The torque clutch of a screwdriver spindle needs a disc that holds a ring gear still and lets it slip by one pocket at the set torque, in either direction, once a screw and some 3 million times a year. Six 4 mm balls, 60 degrees apart on a 9 mm radius, press on its front with 14 to 140 N in all and may lift by up to 1.5 mm; greased, the disc should slip at about 0.1 and 1 N m. It turns in a 25 mm bore around a 7 mm shaft, rests with its back on the ring gear's end, and is driven by two opposite dogs there, 4 mm wide and 2 mm long, which begin 11.45 mm from the axis. We build 1,200 spindles a year.

The slope beside the pockets sets the torque. With a friction of 0.1, 30 degrees gives 140 N × 0.009 m × 0.72 / (1 − 0.1 × 0.72) = 0.98 N m, and a tenth of that at 14 N. From pocket to pocket the track's centre line is one arc of 9.4 mm radius that flattens to the crest, so the balls lift 1.26 mm and meet no edge. It is the same both ways.

The track is a groove of 2.5 mm radius that hugs the 2 mm radius of the balls, because a flat ramp would give them a much smaller contact. I use 100Cr6, turned and milled, hardened to 61 HRC and polished.

The disc is 24.8 mm across and 3.2 mm thick, which leaves 1.8 mm under the pockets. The two notches for the dogs are 4.1 mm wide and stand at crests, where the groove is only 0.15 mm deep and stays clear of them. Their inner corners have a radius of only 0.7 mm, which ends them at 11.2 mm, because the dogs, whose inner faces are round, have their edges at √(11.45² − 2²) = 11.27 mm. Corners of 1.1 mm would reach out to 11.6 mm and leave the notch only 4.00 mm wide at those edges, so the dogs would have no play and could bind.

The part in CadQuery (millimetres):

```python
"""Cam disc."""

import math
import cadquery as cq

CHAMFER = 0.3
BALL_R = 9
LOBES, RAMP, TRACK_R, TRACK_DEPTH = 6, 30, 2.5, 0.15
POCKET_ANGLE = 180 / LOBES
LOBE_R = BALL_R * math.radians(POCKET_ANGLE) / math.sin(math.radians(RAMP))  # of the groove's centre line
CASE_BORE_D = 25
CAM_T = 3.2
CAM_OUTSIDE, CAM_BORE = CASE_BORE_D - 0.2, 10
CAM_CHAMFER = 0.4
NOTCH_W = 4.1
NOTCH_FLOOR = 10.5
NOTCH_CORNER = 0.7  # it ends short of the dogs' inner edges, which keep their play


def track_plane(angle):
    """The plane across the ball track, so many degrees from a crest; its origin lies on the groove's centre line."""
    slope = math.asin(BALL_R * math.radians(angle) / LOBE_R)
    depth = TRACK_DEPTH - TRACK_R + LOBE_R * (1 - math.cos(slope))
    return cq.Plane(
        cq.Location((0, 0, 0), (0, 0, 1), angle)
        * cq.Location((BALL_R, 0, depth), (1, 0, 0), 90 + math.degrees(slope))
    )


def track_section(angle):
    return (
        cq.Workplane(track_plane(angle))
        .moveTo(TRACK_R, 0)
        .threePointArc((0, TRACK_R), (-TRACK_R, 0))
        .close()
    )


disc = (
    cq.Workplane("XY")
    .circle(CAM_OUTSIDE / 2)
    .circle(CAM_BORE / 2)
    .extrude(CAM_T)
    .edges(cq.selectors.RadiusNthSelector(-1))
    .chamfer(CAM_CHAMFER)
    .edges(cq.selectors.RadiusNthSelector(0))
    .chamfer(CHAMFER)
)

pocket = track_section(POCKET_ANGLE).revolve(2 * RAMP, (0, 0), (-1, 0))
lobe = cq.Workplane(
    obj=cq.Solid.makeLoft([track_section(POCKET_ANGLE * k / 4).val() for k in range(-4, 5)])
)
for tool in (pocket, lobe):
    for k in range(LOBES):
        disc = disc.cut(tool.rotate((0, 0, 0), (0, 0, 1), k * 360 / LOBES))

notches = (
    cq.Workplane("XY")
    .pushPoints([(NOTCH_FLOOR + NOTCH_W, 0), (-NOTCH_FLOOR - NOTCH_W, 0)])
    .rect(2 * NOTCH_W, NOTCH_W)
    .extrude(CAM_T)
    .edges("|Z")
    .fillet(NOTCH_CORNER)
)

result = disc.cut(notches)
```
